This bracket joins a drone's folding rotor arm, and the leg below it, to the hub. Zero is the hinge: x outward, z up from the arm's axis.

A 38 mm aluminium stub ends at x = -22 behind a 3 mm rubber disc, to be squeezed to 2.5. It has an M4 thread underneath at x = -27.5. Cable sockets pass within 14.3 mm of the axis. The arm's head, 35.6 mm wide, folds 91° down on a 6 mm pin at (0, -13); in flight it presses inward on a 4 mm pin at (-3, 22). A hook on the head, 15 mm wide, locks the arm: it reaches behind that pin to x = -9.6, and in a 10 g landing pulls it outward with 0.69 kN. A thumb lifts it from below by a tab that reaches x = -12 above z = 28. The leg's tenon, 19 × 20 mm, rises at x = -27.5 from z = -45 to -25.5, with bevelled outer corners and an M4 nut at z = -35. A tank pad bears at x = -63, z = -23. Below z = -25.6 the tank lies round the leg's top with a 60° notch that opens outward; its walls would meet at x = -63.

The rotor lifts 88 N at x = 420; a level 10 g landing sends 0.4 kN up the leg. Wet, sunny, sprayed. 60,000 a year.

Thrust sets the cheeks. 88 × 420 over the 35 mm between the pins is 1.06 kN, half on each cheek. At the catch pin, 7 mm bosses give 530 / (4 × 7) = 19 MPa, which glass-filled PA6 carries. The cheeks are recessed outside to an edge rib, and a bridge ties them.

The barrel is 46 mm outside, about 4 mm thick. Two slits and four M3 screws clamp it on the stub, and an M4 screw from below locks it. The shoulder at x = -19.5 gives the disc its 0.5 mm squeeze. Its 29 mm window passes the sockets.

The leg's pocket has 0.2 mm of play except at the two bevelled corners. A countersunk M4 screw from outside pulls the tenon into that V, so the leg can't rattle.

The mould parts on the middle plane, with slides for bore, gap and pocket. Bore and pin holes are cored small and then cut in line, since moulding alone wouldn't align them.

CAD program (CadQuery, mm):

```python
"""Fork."""

import math
import cadquery as cq

PIVOT_DROP = 13
PIVOT_D = 6
DRAFT = 1
FINE_DRAFT = 0.6
LEAD_IN = 0.8
CLEAR = {3: 3.4, 4: 4.5}
STUB_D = 38
FORK_D, FORK_MOUTH, FORK_SEAT, FORK_WALL = 46, -67, -19.5, 4
FORK_BORE = STUB_D + 0.05
FORK_GAP, FORK_HALF, FORK_FRONT, CHEEK_RIB, FORK_WINDOW = 18, 24.5, 12, 2.2, 29
FORK_LUGS, LUG_Y, LUG_SEAT = (-60, -35), 26, 4.5
CHEEK = [(-19.5, -27), (-13, -30), (-9, -37), (-1, -35), (1, -25), (9, -15), (4, 0), (3, 25), (-4, 29.5), (-19.5, 25)]
CHEEK_HOLE = (-3.4, -26)
CATCH, CATCH_D = (-3, 22), 4
PIN_HALF = 25
LEG_X, POCKET_TOP, POCKET_MOUTH, LEG_BOLT_Z = -27.5, -22.5, -45, -35
TENON = (19, 20)
TENON_LAND = 2.5
TENON_PLAY = 0.2
POCKET_WALL = 4.5
LEG_SCREW_X = LEG_X + TENON[0] / 2 + POCKET_WALL


def both_sides(half, z):
    """An outline at height z from the half that lies over its axis of symmetry."""
    points = [*half, *[(u, -v) for u, v in half[::-1] if v]]
    return cq.Wire.makePolygon([cq.Vector(u, v, z) for u, v in points], close=True)


def rod(d, start, end, end_d=None):
    """A cylinder, or a cone to end_d, from one point to another."""
    start = cq.Vector(*start)
    way = cq.Vector(*end) - start
    if end_d:
        return cq.Solid.makeCone(d / 2, end_d / 2, way.Length, start, way)
    return cq.Solid.makeCylinder(d / 2, way.Length, start, way)


def lean(depth, angle=DRAFT):
    """What a drafted face loses over a depth."""
    return depth * math.tan(math.radians(angle))


def tenon_section(z, play=0.0, grow=0.0):
    """The tenon, or with play its pocket. The two front corners are lands without play: the leg's screw draws them into the pocket's V."""
    x, y = (size / 2 + play + grow for size in TENON)
    front, back = TENON_LAND + 2 * play + 0.6 * grow, TENON_LAND + 0.6 * grow
    return both_sides([(LEG_X + u, v) for u, v in ((x + 0.08, 0), (x, y - front), (x - front, y), (back - x, y), (-x, y - back), (-x - 0.08, 0))], z)


def fork_gap():
    """The room between the cheeks, under the bridge that ties them."""
    front, back = FORK_FRONT, FORK_SEAT + FORK_WALL
    width = 2 * (FORK_GAP + lean(front, FINE_DRAFT))
    lower = cq.Workplane("YZ", origin=(front, 0, -13.5)).rect(width, 73).extrude(back - front, taper=FINE_DRAFT)
    upper = cq.Workplane("YZ", origin=(front, 0, 22.5)).rect(width, 25).extrude(-11 - front, taper=FINE_DRAFT)
    return lower.union(upper)


def fork_pocket():
    mouth = cq.Solid.makeLoft(
        [tenon_section(POCKET_MOUTH, TENON_PLAY, LEAD_IN), tenon_section(POCKET_MOUTH + 1.5 * LEAD_IN, TENON_PLAY, -LEAD_IN / 2)], True
    )
    return (
        cq.Workplane("XY")
        .add(tenon_section(POCKET_MOUTH, TENON_PLAY))
        .toPending()
        .extrude(POCKET_TOP + 3.5 - POCKET_MOUTH, taper=FINE_DRAFT)
        .union(cq.Workplane(obj=mouth))
        # the barrel's wall, and the lock screw's seat
        .cut(rod(FORK_D - 1.6, (FORK_MOUTH, 0, 0), (0, 0, 0)))
        .cut(rod(8.4, (LEG_X, 0, POCKET_TOP), (LEG_X, 0, 0), 9))
        .union(cq.Workplane(obj=rod(CLEAR[4], (LEG_X, 0, POCKET_TOP - 1), (LEG_X, 0, POCKET_TOP + 1.5))))
    )


def pocket_outline():
    """Its rear corners run parallel to the tank's notch."""
    x, y = (size / 2 + POCKET_WALL for size in TENON)
    corner = TENON[1] / 2
    return both_sides([(LEG_X + u, v) for u, v in ((x, 0), (x - 0.1, y - 5), (x - 5, y), (POCKET_WALL * math.sqrt(3) - x, y), (-x, corner), (-x - 0.12, 0))], POCKET_MOUTH)


def fork_core():
    """The cored bore, which leaves stock for boring, and the cable window behind it."""
    deep = FORK_SEAT - FORK_MOUTH
    return (
        cq.Workplane(obj=rod(FORK_BORE - 0.15, (FORK_MOUTH, 0, 0), (FORK_SEAT, 0, 0), FORK_BORE - 0.15 - 2 * lean(deep, 0.5)))
        .union(cq.Workplane(obj=rod(FORK_WINDOW, (FORK_SEAT - 1, 0, 0), (FORK_SEAT + FORK_WALL, 0, 0), FORK_WINDOW - 0.3)))
        .union(cq.Workplane(obj=rod(FORK_BORE + 2 * LEAD_IN, (FORK_MOUTH, 0, 0), (FORK_MOUTH + 2 * LEAD_IN, 0, 0), FORK_BORE - 2 * LEAD_IN)))
    )


def fork_moulding():
    # clamp lugs, with a channel for the screw's head and one that traps the nut
    channels = (
        cq.Workplane("XZ", origin=(0, -30.5, 0))
        .pushPoints([(x, z * (LUG_SEAT + 12) / 2) for x in FORK_LUGS for z in (1, -1)])
        .rect(6, 12 - LUG_SEAT)
        .extrude(-12, taper=FINE_DRAFT)
    )
    fork = (
        cq.Workplane("XZ", origin=(0, -17, 0))
        .pushPoints([(x, 0) for x in FORK_LUGS])
        .rect(10 - 2 * 1.5, 19 - 2 * 1.5)
        .offset2D(1.5)
        .extrude(13, taper=DRAFT)
        .cut(channels)
    )
    fork = fork.union(fork.mirror("XZ", (0, 0, 0)))
    fork = fork.union(cq.Workplane(obj=rod(FORK_D, (FORK_MOUTH, 0, 0), (FORK_SEAT + FORK_WALL, 0, 0))))

    cheek = cq.Wire.makePolygon([cq.Vector(x, 0, z) for x, z in CHEEK], close=True)
    cheek = cheek.fillet2D(4, cheek.Vertices())
    rib = cq.Workplane("XY").box(CHEEK_RIB, 4 * PIN_HALF, 100).translate((-6.5, 0, 0))
    for way in (1, -1):
        fork = fork.union(cq.Workplane("XZ").add(cheek).toPending().extrude(way * FORK_HALF, taper=FINE_DRAFT))
    for way in (1, -1):
        recess = (
            cq.Workplane("XZ")
            .add(cheek)
            .toPending()
            .offset2D(-CHEEK_RIB)
            .extrude(way * 3)
            .translate((0, way * FORK_HALF, 0))
            .cut(rib)
        )
        fork = fork.cut(recess)
    for d, (x, z) in ((13, (0, -PIVOT_DROP)), (8, CATCH)):
        fork = fork.union(cq.Workplane(obj=rod(d, (x, -PIN_HALF, z), (x, PIN_HALF, z))))
    fork = fork.cut(fork_gap())

    fork = fork.union(cq.Workplane("XY").add(pocket_outline()).toPending().extrude(-14.6 - POCKET_MOUTH))
    back = FORK_SEAT + FORK_WALL
    fork = fork.cut(
        cq.Workplane("XY", origin=(back / 2, 0, POCKET_TOP - 3)).rect(-back, 2 * (FORK_GAP - 1)).extrude(12)
    )
    fork = fork.cut(fork_core()).cut(fork_pocket())

    # slits, each ending in a round relief
    slit_start, slit_end = FORK_MOUTH - 2, FORK_LUGS[1] + 9
    for way in (1, -1):
        slit = (
            cq.Workplane("XZ", origin=((slit_start + slit_end) / 2, way * 31, 0))
            .rect(slit_end - slit_start, 2.2)
            .extrude(way * 15, taper=FINE_DRAFT)
        )
        fork = fork.cut(slit).cut(rod(4.2, (slit_end, way * 31, 0), (slit_end, way * 16, 0), 3.8))
    for d, (x, z) in ((PIVOT_D - 1, (0, -PIVOT_DROP)), (CATCH_D - 1, CATCH)):  # cored, then reamed in line
        fork = fork.cut(rod(d, (x, -30, z), (x, 30, z)))
    x, z = CHEEK_HOLE
    for way in (1, -1):
        fork = fork.cut(rod(2.6, (x, way * FORK_HALF, z), (x, way * (FORK_GAP - 1), z), 2.4))
    return fork


fork = fork_moulding().cut(rod(FORK_BORE, (FORK_MOUTH, 0, 0), (FORK_SEAT, 0, 0)))
for x in FORK_LUGS:
    for y in (LUG_Y, -LUG_Y):
        fork = fork.cut(rod(CLEAR[3], (x, y, -12), (x, y, 12)))
fork = fork.cut(rod(CLEAR[4], (LEG_X, 0, POCKET_TOP), (LEG_X, 0, -15)))
# ISO 10642 M4
fork = fork.cut(rod(4.2, (LEG_SCREW_X, 0, LEG_BOLT_Z), (FORK_MOUTH, 0, LEG_BOLT_Z)))
fork = fork.cut(rod(9, (LEG_SCREW_X, 0, LEG_BOLT_Z), (LEG_SCREW_X - 2.5, 0, LEG_BOLT_Z), 4))
fork = fork.cut(rod(PIVOT_D + 0.02, (0, -30, -PIVOT_DROP), (0, 30, -PIVOT_DROP)))
fork = fork.cut(rod(CATCH_D, (CATCH[0], -30, CATCH[1]), (CATCH[0], 30, CATCH[1])))

result = fork
```
